When a robot's leg reaches either end of its knee travel, it should land softly. One piece in the thigh is to serve both ends.

Coordinates start at the knee axis, with the thigh upright: u points forward and 60° up, v is square to it, backward and up.

- The thigh offers two metal seats, at u = 31 mm and v = 35 mm, which meet in a corner of 4.2 mm radius.
- The straight shin presents a flat edge at v = 17 mm, parted in the middle of its width by a 10.4 mm slot. Bent by 125°, it presents another at u = 17 mm.
- Metal stops take over 2° beyond straight and 5° beyond full bend, so peak torque never rests on this piece alone.
- The thigh's two halves stand 28.1 mm apart. Each may be drilled to 20 mm from the mid-plane.
- The piece must stay put while the thigh is open.
- Need: 100 a year.

One rubber block fills the corner that both shin edges approach: 14 mm along u, 18 mm along v. Each shin edge presses it straight against the seat opposite.

The metal stops limit the squeeze. At 2° past straight the far edge moves 31 × 0.035 = 1.1 mm into 18 mm of rubber. At 5° past full bend it moves 35 × 0.087 = 3.05 mm into 14 mm, or 22%, which natural rubber recovers from.

Rubber does not shrink in volume, so it needs somewhere to go. The block is 25 mm wide in the 28.1 mm gap and can bulge by 1.5 mm on each side. At 5° past full bend that alone is too little: the edge moves 26 × 0.087 = 2.3 mm on average and displaces 2.3 × 18 × 25 = 1035 mm³, while the sides hold less than 2 × 1.5 × 14 × 18 = 756 mm³. The rest bulges out of the face at v = 17 mm, which the bent shin leaves free.

A 7.1 mm peg stands out of the middle of each side, to 20 mm from the mid-plane. Pressed into a 7 mm hole, it holds the block while the other half of the thigh is off. Pegs and block are moulded in one, with the pegs along the mould's pull.

CAD program (build123d, mm):

```python
"""Knee buffer. Hard rubber, with room to bulge sideways. Its pegs lie in both halves of the thigh.
Drawn in the thigh's axes: x forward, z up, y from the mid-plane. The origin is on the hip's pitch axis, 400 above the knee axis."""

import math
from types import SimpleNamespace
from build123d import *

SUB = Mode.SUBTRACT
X, Y, Z = Vector(1, 0, 0), Vector(0, 1, 0), Vector(0, 0, 1)
LARGE = SimpleNamespace(
    name="Large", od=110, band=(106, -5, -43), waist=[(104.5, -47, -64), (99, -20, -39)], mount=(96, 8), output=(38, 6, 5), dowel=5,  # band, waists: diameter, from, to; bolt circles: diameter, count, thread
    pins=((0, 180), 3.5),  # the carrier's dowels: angles, z of their ends
    mount_dowels=(45, 135, 225, 315), key=(5, -15.5, (20, -20, 95, -95)),  # key: the radial pin that clocks it in a clamp: diameter, z, angles of its holes
    bearing=(50, 80, 13), rollers=(64.3, 4.9), seal=(60, 70), hub=10.5, gear_width=16, gear_pitch=80, gear_rim=88, gear_faces=(3.4, 7.5), gear_screws=(88, 6, 3, 25), gear_pin=4, shield=2.5,
    stator=100, stack=20, overhang=3.5, stator_bore=75, rim=2.5, slots=36, poles=40, rotor_bore=62, lead=2.2, lead_pitch=15,
    pin_room=1.2,  # the sockets' pins stand over the end turns, so stator and gear screws lie this much further from the board
    rotor_bearing=(20, 32, 7), shaft_bore=17, tube=(12, 13, 13.5), code_ring=(41, 56), output_ring=30, read_at=(24.3, 11.2),  # tube: bore, seats, body; read_at: radii of the two encoder chips
    gap_pad=(-30.5, 15, 42), socket_angle=20, cap_screws=(50, 102, 154, 206, 258, 310), cap_hole=14.5)  # gap_pad: x, long, wide
SMALL = SimpleNamespace(
    name="Small", od=80, band=(74.5, -15, -47), waist=[(70, -17.5, -31)], mount=(69, 6), output=(21, 4, 4), dowel=4,
    pins=((0, 180), 3.5), mount_dowels=(0, 180), key=(3, -12, (0,)),
    bearing=(30, 55, 10), rollers=(42.1, 3.8), seal=(38, 47), hub=9, gear_width=12, gear_pitch=55, gear_rim=60.5, gear_faces=(2.6, 4.8), gear_screws=(61, 4, 2.5, 20), gear_pin=3, shield=2,
    stator=70, stack=15, overhang=3, stator_bore=51, rim=2, slots=24, poles=28, rotor_bore=40, lead=1.8, lead_pitch=20, pin_room=0,
    rotor_bearing=(15, 24, 5), shaft_bore=12, tube=(7, 8, 8.5), code_ring=(29, 44), output_ring=24, read_at=(18.4, 8.2),
    gap_pad=(-20.5, 9, 30), socket_angle=30, cap_screws=(70, 180, 290), cap_hole=9.5)
CARRIER_PLATE = 2
GEAR_GAP = 0.2
CODE_RING = 1.6
CODE_GAP = 1.4
PROUD = 1  # the output stands this far out of the housing
LIP = 3.5  # housing's front wall, which holds the seal
PCB = 1.6
THERMISTOR_PITCH = 2.5
BOARD_ROOM = 6.9  # behind the driver board
CAP_FLOOR = 2
for size in (LARGE, SMALL):
    size.z_bearing = -PROUD - LIP
    size.z_gear = size.z_bearing - size.bearing[2]
    size.z_shield = size.z_gear - size.gear_width
    size.z_plate = size.z_gear - CARRIER_PLATE  # no output screw reaches so far
    size.z_planets = (size.z_shield + 0.5, size.z_plate - GEAR_GAP - size.gear_faces[1])  # rear faces of the two stages
    size.z_heads = size.z_shield - size.shield + size.pin_room  # seats of the gear screws on the shield's rim
    size.z_stack = size.z_heads - 2.5 - size.overhang
    size.z_rotor = size.z_stack - size.pin_room - size.stack - 1.5  # rear face of rotor cup and shaft
    size.z_board = size.z_rotor - (CODE_RING + CODE_GAP)
    size.z_rear = size.z_board - PCB - BOARD_ROOM
    size.length = CAP_FLOOR - size.z_rear
    size.gear_od, size.rear_bore = size.stator - 2 * size.rim, size.stator + 3
    size.z_bearings = (size.z_shield - 1.5 - size.rotor_bearing[2], size.z_rotor + 7)  # rear faces of the rotor's two bearings
    size.leads = [polar((size.gear_od + size.stator_bore) / 4, 180 + k * size.lead_pitch) for k in (-1, 0, 1)]
    size.thermistor = [(end * THERMISTOR_PITCH / 2, (size.gear_od + size.stator_bore) / 4 + 1) for end in (1, -1)]  # on the board, which lies face down
    size.mouth = size.rear_bore / 2 - 2
QUICK = SimpleNamespace(**vars(SMALL) | {"name": "Quick", "stack": 10})  # the shorter motor in the small drives of arm twist and elbow
KNEE_SIZE = SimpleNamespace(**vars(LARGE) | {"output": (42, 8, 5), "pins": ((0, 180), -3.5), "bearing": (55, 80, 13)})
ANKLE_SIZE = SimpleNamespace(**vars(SMALL) | {"output": (22, 6, 4), "pins": ((0, 180), -3.5)})
THIGH = 400
SHIN = 400
LEG_RANGE = SimpleNamespace(yaw=(-40, 40), roll=(-25, 25), hip=(-100, 35), knee=(0, 125), ankle=(-50, 45))  # rolled further out, the thigh meets the pelvis
BUFFER_TURN, BUFFER_BACK, BUFFER_WIDE, BUFFER_PEG = 60, (31, 35), 25, (24, 26, 7, 20)  # in axes about the knee, turned so far: its two seated faces; pegs: place, diameter, reach
KNEE = SimpleNamespace(lever=35, lead=64, pin=15, bush=(15, 17, 10), eye=24, shank=(9, 13.5, 32, 30), belly=(83, 354, 3.5, 6.5, 2), crank=7, hub=54, lobe=8.5,
                       column=[(0, 0, 8.4), (-5.5, 0, 10.5)], post=(18.2, 15, 27.5), recess=(19, 32), slotted=True, screw=20, washer=20, drive=KNEE_SIZE, span=THIGH)
ANKLE_DRIVE = (-14, -126)
ANKLE_BOSS = 44
SHIN_OUTLINE = [(*polar(KNEE.lever - 1, KNEE.lead + 3), 13), (0, 0, 17), (-30, -64, -18), (*ANKLE_DRIVE, ANKLE_BOSS), (-21, -188, -16), (0, -SHIN, 12), (42, -392, 6), (640, -150, -600), (20, -8, 19)]


def polar(radius, angle, centre=(0, 0)):
    return centre[0] + radius * math.cos(math.radians(angle)), centre[1] + radius * math.sin(math.radians(angle))


def arcs_and_lines(corners):
    """A sketch through corners, each one point or the three points of an arc."""
    with BuildSketch(mode=Mode.PRIVATE) as sketch:
        with BuildLine():
            for here, after in zip(corners, corners[1:] + corners[:1]):
                if len(here) == 3:
                    ThreePointArc(*here)
                if (after[0] - here[-1]).length > 1e-5:
                    Line(here[-1], after[0])
        make_face()
    return sketch.sketch


def outline(*points):
    """A polygon through (x, y) or (x, y, corner radius)."""
    spots, corners = [Vector(*p[:2]) for p in points], []
    for k, point in enumerate(points):
        if len(point) == 2:
            corners.append([spots[k]])
            continue
        back, on = (spots[k - 1] - spots[k]).normalized(), (spots[(k + 1) % len(spots)] - spots[k]).normalized()
        half, radius = math.acos(back.dot(on)) / 2, point[2]
        corners.append([spots[k] + back * radius / math.tan(half), spots[k] + (back + on).normalized() * (radius / math.sin(half) - radius), spots[k] + on * radius / math.tan(half)])
    return arcs_and_lines(corners)


def belt(*circles):
    """The outline of a belt laid anticlockwise round circles (x, y, radius); a negative radius is a hollow."""
    normals = []
    for (x0, y0, r0), (x1, y1, r1) in zip(circles, circles[1:] + circles[:1]):
        normals.append(math.degrees(math.atan2(y1 - y0, x1 - x0) - math.acos((r0 - r1) / math.hypot(x1 - x0, y1 - y0))))
    corners = []
    for k, (x, y, r) in enumerate(circles):
        sweep = (normals[k] - normals[k - 1]) % (360 if r > 0 else -360)
        corners.append([Vector(*polar(r, normals[k - 1] + sweep * part, (x, y))) for part in ((0, 0.5, 1) if r else (0,))])
    return arcs_and_lines(corners)


def disc(diameter, *centres):
    with BuildSketch(mode=Mode.PRIVATE) as sketch:
        with Locations(*(centres or [(0, 0)])):
            Circle(diameter / 2)
    return sketch.sketch


def pad(sketch, axis, start, end, mode=Mode.ADD, at=Location()):
    """Extrudes a sketch along an axis. It is drawn in (y, z) for "x", (x, z) for "y" and (x, y) for "z"."""
    plane, way = {"x": (Plane.YZ, X), "y": (Plane.XZ, Y), "z": (Plane.XY, Z)}[axis]
    return extrude(at * Pos(way * start) * plane.location * sketch, amount=end - start, dir=aim(at, way), mode=mode)


def rim(builder, axis, end):
    """The outer edges of the last (end = -1) or first (0) flat face along an axis."""
    return builder.faces().filter_by(axis).sort_by(axis)[end].outer_wire().edges()


def aim(frame, way):
    return (frame * Pos(way)).position - frame.position


BUFFER_AXES = Pos(0, -THIGH) * Rot(0, 0, BUFFER_TURN)


def shin_at(angle):
    """The shin's outline, as the thigh sees it."""
    return Pos(0, -THIGH) * Rot(0, 0, -angle) * belt(*SHIN_OUTLINE)


def buffer_seat():
    return BUFFER_AXES * outline((0, 0), (BUFFER_BACK[0], 0), (*BUFFER_BACK, 4.2), (0, BUFFER_BACK[1]))


def buffer_pegs(grow=0):
    return BUFFER_AXES * disc(BUFFER_PEG[2] + grow, BUFFER_PEG[:2])


def sharp_corners(sketch):
    def kinked(vertex):
        a, b = [e.tangent_at(0 if (e @ 0 - Vector(vertex)).length < 1e-4 else 1) for e in sketch.edges() if min((e @ t - Vector(vertex)).length for t in (0, 1)) < 1e-4]
        return abs(a.dot(b)) < 0.99
    return [v for v in sketch.vertices() if kinked(v)]


LARGE.motor, SMALL.motor, QUICK.motor = (3.2, 8.9, 3300, (500, 95, 196)), (1.12, 3.15, 3200, (197, 42, 82)), (0.75, 2.1, 4200, (131, 42, 56))
LARGE.grams, LARGE.number, LARGE.rings, LARGE.kilonewtons = (157, 113, 162, 10), 6804, (12, 6), 20.9
SMALL.grams, SMALL.number, SMALL.rings, SMALL.kilonewtons = (71, 49, 62, 6), 6802, (4.7, 2.4), 8.36
for size, base in ((KNEE_SIZE, LARGE), (ANKLE_SIZE, SMALL)):
    size.motor, size.grams = base.motor, base.grams

with BuildSketch(mode=Mode.PRIVATE) as plan:
    add(buffer_seat())
    for angle in LEG_RANGE.knee:
        add(shin_at(angle), mode=SUB)
    fillet(sharp_corners(plan), 1.5)
with BuildPart() as buffer:
    pad(buffer_pegs(0.1), "y", -BUFFER_PEG[3], BUFFER_PEG[3])
    chamfer(rim(buffer, Axis.Y, 0) + rim(buffer, Axis.Y, -1), 1)
    pad(plan.sketch, "y", -BUFFER_WIDE / 2, BUFFER_WIDE / 2)

result = buffer.part
```
